- Ties together the two long struts of a tilting loader frame, near its narrow front end, and supports the feet of two slanting braces.
- Datum: the frame's centreline, on this bar's own axis.
- Struts: 40 × 40 mm tube. Their inner faces are 107.6 mm to each side of the datum and close in by 1 mm for every 2 mm forward.
- Braces: 40 × 30 mm tube, landing at 45° on top, 37 mm to each side. Each foot covers 57 mm fore and aft and 30 mm across.
- Each brace presses down with up to 3.8 kN.
- The top must be level with the struts' tops.
- Welded, outdoors. One for each frame, 100 a year.

The braces' feet set the width. A 40 mm tube cut at 45° leaves a foot 57 mm long, so the bar is 60 mm wide and holds the whole foot. Its rounded corners leave 48 mm flat, so at the foot's heel and toe the weld fills a gap of up to 1.8 mm. The bar is 40 mm high like the struts, which keeps the tops level.

The wall is 4 mm, in S355. Two loads of 3.8 kN, each about 71 mm from a strut, bend the bar with 0.27 kNm, or roughly 32 MPa. Standing at 45°, the braces push just as hard along the frame, which bends the bar sideways with another 0.27 kNm, or 25 MPa. Together that is about 57 MPa, against a yield strength of 355 MPa, and leaves plenty for knocks.

The struts close in at 1 in 2, so the ends are mitred 26.6° in opposite directions and lie flat on the struts' sides. The struts' corners are rounded by 7.5 mm, so the top and bottom seams are open grooves, which the weld must fill. On its axis the bar measures 215 mm. Two saw cuts make it, with no holes or further work.

The model, in CadQuery:

```python
"""Front crossbar. x runs along its axis from the right end to the left, y forward and z down; the brief's datum is at x = 107.6."""

import math
import cadquery as cq

TUBE_60_40 = dict(type="box", w=60, h=40, wall=4, r=6)
STRUT_REAR = (-180, 490)
STRUT_SLOPE = 0.5
CROSSBARS_U = (-47, 281, 540)
STRUT_ANGLE = math.degrees(math.atan(STRUT_SLOPE))


def strut_y(u):
    return STRUT_REAR[1] - STRUT_SLOPE * (u - STRUT_REAR[0])


def crossbar_half(u):
    return strut_y(u) - 20 / math.cos(math.radians(STRUT_ANGLE))


def bar(w, h, r, length):
    """A solid bar along x with rounded corners, 100 over length at each end."""
    return (
        cq.Workplane("YZ")
        .workplane(offset=-100)
        .rect(w, h)
        .extrude(length + 200)
        .edges("|X")
        .fillet(r)
    )


def stock(kind, length, start=0, end=0):
    """A sawn length along x, its ends mitred about z."""
    w, h, wall, r = kind["w"], kind["h"], kind["wall"], kind["r"]
    tube = bar(w, h, r, length).cut(bar(w - 2 * wall, h - 2 * wall, r - wall, length))
    lean_start = 100 * math.tan(math.radians(start))
    lean_end = 100 * math.tan(math.radians(end))
    plan = (
        cq.Workplane("XY")
        .polyline([
            (-lean_start, -100),
            (length - lean_end, -100),
            (length + lean_end, 100),
            (lean_start, 100),
        ])
        .close()
        .extrude(100, both=True)
    )
    return tube.intersect(plan)


kind = TUBE_60_40
length = 2 * crossbar_half(CROSSBARS_U[2])
start = STRUT_ANGLE
end = -STRUT_ANGLE

result = stock(kind, length, start, end)
```
